Design the plate that closes the lower end of a servo motor and joins it to the fork on which the whole leg stands. Take the fork's face as zero. The fork has a 200 mm flange, a 99.9 mm pilot 5 mm long and eight M12 screws on a 172 mm circle. The motor's housing, 310 mm across with a 262 mm seat, begins at 75 mm; eight M12 tie rods with nuts run through it on a 286 mm circle. In it, the ring that seats the stator, 249 mm in its bore and 259 mm outside, stands on the plate at 83 mm, and the winding, 238 mm across, begins at 85 mm. A 72 x 17 mm tail bearing lies at 41 to 58 mm, pushed by a 3 mm wave washer and free to float 0.8 mm to a circlip. A 58 mm encoder, 26 mm long, stands at 6 to 32 mm on two M4 screws on an 84 mm circle, and its 9.5 mm plug points sideways at 13 mm. Counted from the plug, the M12 screws and the tie rods start at 22.5°, and the M4 screws at 90°. The leg pushes with 102 kN. Indoors; 360 a year.

The push enters inside 200 mm and leaves through the housing's rim at about 286 mm, so the plate works as a stepped ring in bending. The thinnest place on that path is a 26 mm neck near 249 mm diameter. There 102 kN is 130 N per mm of circumference, and with an 18.5 mm arm it gives about 21 N/mm². S355 is plenty, and thick enough to tap.

Nearly everything is round and on one axis, so it is turned from both sides. The outside is a cone from 200 to 250 mm that ends in a 35 mm thick rim, on which the tie nuts sit, clear of the fork. A 100 mm pocket takes the fork's pilot and then the encoder. Behind it, a 64 mm lip holds the wave washer and bearing. A 261.9 mm spigot, 8 mm long, centres the housing.

A slot 10 mm wide and 19 mm deep runs from the pocket to the edge, so the encoder's plug and lead are simply laid in before the fork covers them.

The model, in OpenSCAD:

```openscad
// Rear plate.

$fn = 96;
EPS = 0.01;

EDGE = 1;
PILOT_PLAY = 0.1;  // off a spigot's diameter
SLIP = 0.03;       // on a seat that a bought ring or journal slides in
M4_PITCH = 0.7;
M12_PITCH = 1.75;
M12_CLEARANCE = 13.5;

TAIL_BEARING_D = 72;
TAIL_BEARING_W = 17;
REAR_PLATE_T = 75;
FORK_FLANGE_D = 200;
FORK_PILOT = 100;
FORK_SCREWS_D = 172;
MOTOR_D = 310;
MOTOR_SEAT = 262;
SPIGOT_H = 8;
// the rear plate's rim, on which the lower tie nuts sit
REAR_RIM_AT = 40;
REAR_CONE_D = 250;
TIE_RODS_D = 286;
WINDING_D = 238;
ENCODER_POCKET = 32;
TAIL_SEAT_AT = 38;
REAR_FLOOR = 66;
ENCODER_SCREWS_D = 84;
LEAD_SLOT_W = 10;
LEAD_SLOT_DEEP = 19;
// the tail bearing's outer ring floats each way on a wave spring, clear of its circlip
TAIL_SPRING_W = 3;
TAIL_SHOULDER_D = 64;
TAIL_CLIP_D = 75;
TAIL_CLIP_GROOVE_W = 2.65;
TAIL_FLOAT = 0.8;
TAIL_CLIP_AT = TAIL_SEAT_AT + TAIL_SPRING_W + TAIL_BEARING_W + TAIL_FLOAT;

function tap_drill(d, pitch) = round((d - pitch + 0.001) * 10) / 10;

// The half section of the turned plate, its square corners broken, groove included.
module half_section() {
    top = REAR_PLATE_T + SPIGOT_H;
    rim = MOTOR_D / 2;
    spigot = (MOTOR_SEAT - PILOT_PLAY) / 2;
    winding = (WINDING_D + 10) / 2;
    seat = (TAIL_BEARING_D + SLIP) / 2;
    shoulder = TAIL_SHOULDER_D / 2;
    pilot = FORK_PILOT / 2;

    difference() {
        polygon([
            // outside, upwards
            [FORK_FLANGE_D / 2, 0],
            [REAR_CONE_D / 2, REAR_RIM_AT],
            [rim - EDGE, REAR_RIM_AT], [rim, REAR_RIM_AT + EDGE],
            [rim, REAR_PLATE_T - EDGE], [rim - EDGE, REAR_PLATE_T],
            [spigot, REAR_PLATE_T],
            [spigot, top - EDGE], [spigot - EDGE, top],
            // inside, downwards
            [winding + EDGE, top], [winding, top - EDGE],
            [winding, REAR_FLOOR],
            [seat + EDGE, REAR_FLOOR], [seat, REAR_FLOOR - EDGE],
            [seat, TAIL_SEAT_AT],
            [shoulder + EDGE, TAIL_SEAT_AT], [shoulder, TAIL_SEAT_AT - EDGE],
            [shoulder, ENCODER_POCKET + EDGE], [shoulder + EDGE, ENCODER_POCKET],
            [pilot, ENCODER_POCKET],
            [pilot, EDGE], [pilot + EDGE, 0]
        ]);
        translate([0, TAIL_CLIP_AT])
            square([TAIL_CLIP_D / 2, TAIL_CLIP_GROOVE_W]);
    }
}

// A blind tapped hole from z = 0 up: the thread, and the core hole with the drill's point.
module tapped(d, pitch, depth) {
    core = tap_drill(d, pitch);
    drill_depth = depth + 2.5 * pitch;
    rotate_extrude()
        polygon([
            [0, -EPS], [d / 2, -EPS], [d / 2, depth],
            [core / 2, depth], [core / 2, drill_depth],
            [0, drill_depth + 0.3 * core]
        ]);
}

module circle_of(diameter, count, start = 0) {
    for (k = [0 : count - 1])
        rotate([0, 0, start + 360 * k / count])
            translate([diameter / 2, 0, 0])
                children();
}

difference() {
    rotate_extrude($fn = 360) half_section();

    // tie rods
    circle_of(TIE_RODS_D, 8, 22.5)
        translate([0, 0, REAR_RIM_AT - EPS])
            cylinder(d = M12_CLEARANCE, h = REAR_PLATE_T - REAR_RIM_AT + 2 * EPS);

    // fork screws
    circle_of(FORK_SCREWS_D, 8, 22.5)
        tapped(12, M12_PITCH, 25);

    // encoder screws
    translate([0, 0, ENCODER_POCKET])
        circle_of(ENCODER_SCREWS_D, 2, 90)
            tapped(4, M4_PITCH, 10);

    // lead slot
    translate([0, -LEAD_SLOT_W / 2, -EPS])
        cube([MOTOR_D / 2, LEAD_SLOT_W, LEAD_SLOT_DEEP + EPS]);
}
```
